Each side of the spraying drone lands on a loop made in two halves. This is the front half. The loop is flat, in a plane that leans 15.4° outward. In that plane x runs aft from the aircraft's middle and y upward from the rail's axis.

- Top: a channel in the rail, 38.4 mm wide, open forward at x = -260. Two M6 bolts cross it, square to the loop's plane, at x = -246 and -218.
- Bottom: the ground. A 38 mm member rests on it with its axis at y = -490.5.
- Rear: a clamp with a 38 mm bore, along x at y = -392.5. It holds this half from x = -74 to -21.
- Keep clear of the tank, which fills x > -245 from y = -24 down to -266.

Hard landing: 104 kg at 2 g on two feet, so 1,020 N on this one. Stubble, mud and pesticide will scour it. 16,000 a year.

From the rail the leg has to pass ahead of the tank, touch the ground and come back beneath it. One bent tube does that without a joint: 38 × 1.2 mm in 6063-T6, painted.

All four bends lie in one plane and have the same 70 mm radius, so one bending tool makes them. That is tight for so thin a wall, so the tube is bent soft over a mandrel and then aged to T6.

The first bend starts 26 mm outside the rail, so the part in the channel is straight. The foot lies flat for about 100 mm, from x = -414 to -313. With 1,020 N at its front end, the lever to the rail's mouth is 154 mm. That gives 157 N m over a modulus of 1,237 mm³, or 127 MPa. The foot also stands 130 mm outboard of the rail, so the same load can twist the tube there with 133 N m, or 54 MPa in shear. Together they come to 157 MPa, close under the 170 MPa at which 6063-T6 may yield.

The bolt holes are 9 mm, for sleeves that stop the bolts from crushing the tube. They pierce the sides, on the neutral axis of that bending, so they cost little strength against it. The twist does load them: at a hole's edge its 54 MPa can rise fourfold, to 216 MPa, so the edge may yield a little in a hard landing. The wall left between the holes sees about 64 MPa in shear, and holds.

The model, in CadQuery:

```python
"""Front leg."""

import math
import cadquery as cq

LEG_D, LEG_WALL, LEG_BEND, FOOT_Y, LEG_JOINT_X = 38, 1.2, 70, 325, -20
LEG_RISE, LEG_BOLT_X, LEG_SLEEVE = 98, (-246, -218, 122, 152), (9, 6.2, 38)
RAIL_Y = 195
RAIL_Z = 492


def bent(points, radius, outer, bore):
    """A tube along straights with bends of one radius, starting along x."""
    points = [cq.Vector(*p) for p in points]
    way = cq.Workplane("XY").moveTo(points[0].x, points[0].y)
    for before, corner, after in zip(points, points[1:], points[2:]):
        back, ahead = (before - corner).normalized(), (after - corner).normalized()
        setback = radius / math.tan(back.getAngle(ahead) / 2)
        p, q = corner + back * setback, corner + ahead * setback
        way = way.lineTo(p.x, p.y).tangentArcPoint((q.x, q.y), relative=False)
    way = way.lineTo(points[-1].x, points[-1].y).wire()
    return (
        cq.Workplane("YZ", origin=points[0].toTuple())
        .circle(outer / 2)
        .circle(bore / 2)
        .sweep(way.val())
    )


LEG_DROP = math.hypot(FOOT_Y - RAIL_Y, RAIL_Z - LEG_D / 2)


def leg_way(fore):
    """Half a landing loop, flat in x and y: out of the rail, down to the foot, and up to the clamp."""
    start, shoulder, toe, heel, knee = (-175, -335, -514, -282, -192) if fore < 0 else (80, 212, 520, 262, 160)
    return [(start, 0, 0), (shoulder, 0, 0), (toe, -LEG_DROP, 0), (heel, -LEG_DROP, 0), (knee, LEG_RISE - LEG_DROP, 0), (LEG_JOINT_X + fore, LEG_RISE - LEG_DROP, 0)]


fore = -1

holes = (
    cq.Workplane("XY")
    .pushPoints([(x, 0) for x in LEG_BOLT_X if x * fore > 0])
    .circle(LEG_SLEEVE[0] / 2)
    .extrude(LEG_D, both=True)
)

result = bent(leg_way(fore), LEG_BEND, LEG_D, LEG_D - 2 * LEG_WALL).cut(holes)
```
